An optical encoder at the back of a servo motor needs a cover that keeps out dust and water jets (IP65) and carries the outlet of its lead. Datum: the cover's front face on the shaft's axis, z rearwards, y up. In front is a shield with a 52 mm spigot, 5 mm long with an O-ring, and four M3 holes on a 49 mm square that take 6.5 mm of screw. The encoder's ears reach 48.6 mm across near z = 5; its case is 35 mm across, and its lead loops back to z = 35.5. The outlet has a foot of 32 × 20 mm on a gasket at y = 31, centred at z = 27, with two M3 screws 23 mm apart. Between them the lead passes a grommet made for a 12 mm hole. The cover may be 70 mm long, within an 80 mm square. Yearly need: 20,000.

A deep cup with a pad and screw pockets suits die casting, in A380. Little is machined: the front face, the 52 mm bore, and the pad with its holes.

The front is a 61 mm square block, which gives the four screws their corners. From z = 22 it becomes a round cap of 56 mm. The inside floor lies at z = 38, 2.5 mm behind the lead's loop. The screws seat at z = 6 in pockets, so an M3 × 12 puts 6 mm into the shield.

The pad is cast wider than the outlet's foot, since draft narrows it rearwards; it is still 32.2 mm wide under the foot's rear edge. It is milled flat at y = 31. Its M3 holes are 7 mm deep and stay blind, so they can't leak. The 12 mm hole has a small countersink for the grommet.

Four fins, 2 mm thick, bring the length to 48 mm. The outside is painted.

The model, in build123d:

```python
"""Encoder cover."""

from math import radians, tan
from build123d import *

FRAME = 80
FLANGE_T = 8
HOUSING_L, SHIELD_L, COVER_L = 106, 36, 48
HOUSING_Z = FLANGE_T
SHIELD_Z = HOUSING_Z + HOUSING_L
COVER_Z = SHIELD_Z + SHIELD_L
STOCK = 0.5  # left on a casting's faces for the lathe
LEAD_IN = 0.5
M3 = 3
M3_CLEAR = 3.4
SPIGOT_L = 5
COVER_SEAT = 52
COVER_W, COVER_CORNER, BLOCK_L = 61, 4, 22
CAP_D, CAP_L, CAP_WALL = 56, 41, 3
FINS, FIN_PITCH, FIN_T, FIN_W = 4, 6.4, 2, 58.5
COVER_SCREW_PITCH, COVER_SCREW_SEAT, COVER_SCREW_ROOM = 49, 6, 6.4
PAD_W, PAD_H = 32, 31
PAD_BORE = 12
PAD_BORE_EDGE = 0.25
OUTLET_Z = 177
OUTLET_SCREW_PITCH = 23


def corners(across, along):
    return [(a * across / 2, b * along / 2) for a, b in ((1, 1), (-1, 1), (-1, -1), (1, -1))]


def lean(height, draft):
    return height * tan(radians(draft))


COVER_HOLES = corners(COVER_SCREW_PITCH, COVER_SCREW_PITCH)
OUTLET_HOLES = [(side * OUTLET_SCREW_PITCH / 2, 0) for side in (1, -1)]
RUN_OUT = 0.8


def half_section(points, rounded=(), radius=0.8):
    """A closed outline of (radius, z) to revolve; the points in rounded get the radius."""
    with BuildSketch() as section:
        with BuildLine():
            Polyline(points, close=True)
        make_face()
        if rounded:
            fillet([v for v in section.vertices() if any((Vector(v) - Vector(p)).length < 1e-6 for p in rounded)], radius)
    return Plane.XZ * section.sketch


def blind_hole(diameter, depth, core, thread=None):
    """A tapped hole from z = 0 downward, with the point of its tap drill."""
    thread = thread or depth - RUN_OUT
    return half_section([(0, 0), (diameter / 2, 0), (diameter / 2, -thread), (core / 2, -thread), (core / 2, -depth), (0, -depth - core / 2 / tan(radians(70)))])


def cone(diameter, height, draft):
    """A drafted boss or core pin from z = 0, of that diameter at its tip."""
    with BuildPart() as pin:
        Cone(diameter / 2 + lean(height, draft), diameter / 2, height, align=(Align.CENTER, Align.CENTER, Align.MIN))
    return pin.part


def cover_casting():
    seat, floor = COVER_SEAT / 2, CAP_L - CAP_WALL
    cap_edge, floor_edge = (CAP_D / 2 - lean(CAP_L, 1), CAP_L), (seat - 1.4, floor)
    with BuildPart() as casting:
        with BuildSketch(Plane.XY.offset(-STOCK)):
            RectangleRounded(COVER_W, COVER_W, COVER_CORNER)
        extrude(amount=BLOCK_L + STOCK, taper=1)
        revolve(half_section([(0, 0), (CAP_D / 2, 0), cap_edge, (0, CAP_L)], [cap_edge], 2), Axis.Z)
        # The outlet's pad
        with BuildSketch(Plane.XY.offset(-STOCK)):
            with Locations((0, PAD_H - 6)):
                RectangleRounded(PAD_W + 1.5, 14.2, 1.2)
        extrude(amount=CAP_L + STOCK, taper=1)
        with BuildSketch(Plane.XY.offset(COVER_L)):
            with GridLocations(0, FIN_PITCH, 1, FINS):
                RectangleRounded(FIN_W, FIN_T, 0.6)
        extrude(amount=BLOCK_L - COVER_L, taper=-1.3)
        revolve(half_section([(0, -STOCK), (seat - 0.35, -STOCK), floor_edge, (0, floor)], [floor_edge], 2), Axis.Z, mode=Mode.SUBTRACT)
        with Locations([Location((x, y, BLOCK_L), (180, 0, 0)) for x, y in COVER_HOLES]):
            add(cone(COVER_SCREW_ROOM, BLOCK_L - COVER_SCREW_SEAT, 2.3), mode=Mode.SUBTRACT)
        with Locations([(x, y, -STOCK) for x, y in COVER_HOLES]):
            add(cone(M3_CLEAR, COVER_SCREW_SEAT + STOCK, 3), mode=Mode.SUBTRACT)
    return casting.part


COVER_BORE = [(COVER_SEAT / 2 + LEAD_IN, 0), (COVER_SEAT / 2, 1.2), (COVER_SEAT / 2, SPIGOT_L + 0.5), (COVER_SEAT / 2 - 1, SPIGOT_L + 1.5)]
OUTLET_AT = OUTLET_Z - COVER_Z
PAD_HOLE_DEPTH = 7

pad = Plane.XZ.offset(-PAD_H)
with BuildPart() as cover:
    add(cover_casting())
    revolve(half_section([(0, -1), (FRAME, -1), (FRAME, 0), *COVER_BORE, (0, COVER_BORE[-1][1])]), Axis.Z, mode=Mode.SUBTRACT)
    split(bisect_by=pad, keep=Keep.TOP)
    with Locations(Location((0, PAD_H, OUTLET_AT), (-90, 0, 0))):
        CounterSinkHole(PAD_BORE / 2, PAD_BORE / 2 + PAD_BORE_EDGE, 10, 90)
    for x, _ in OUTLET_HOLES:
        mouth = Location((x, PAD_H, OUTLET_AT), (-90, 0, 0))
        revolve(mouth * blind_hole(M3, PAD_HOLE_DEPTH, 2.5), Axis(mouth.position, (0, 1, 0)), mode=Mode.SUBTRACT)

result = cover.part
```
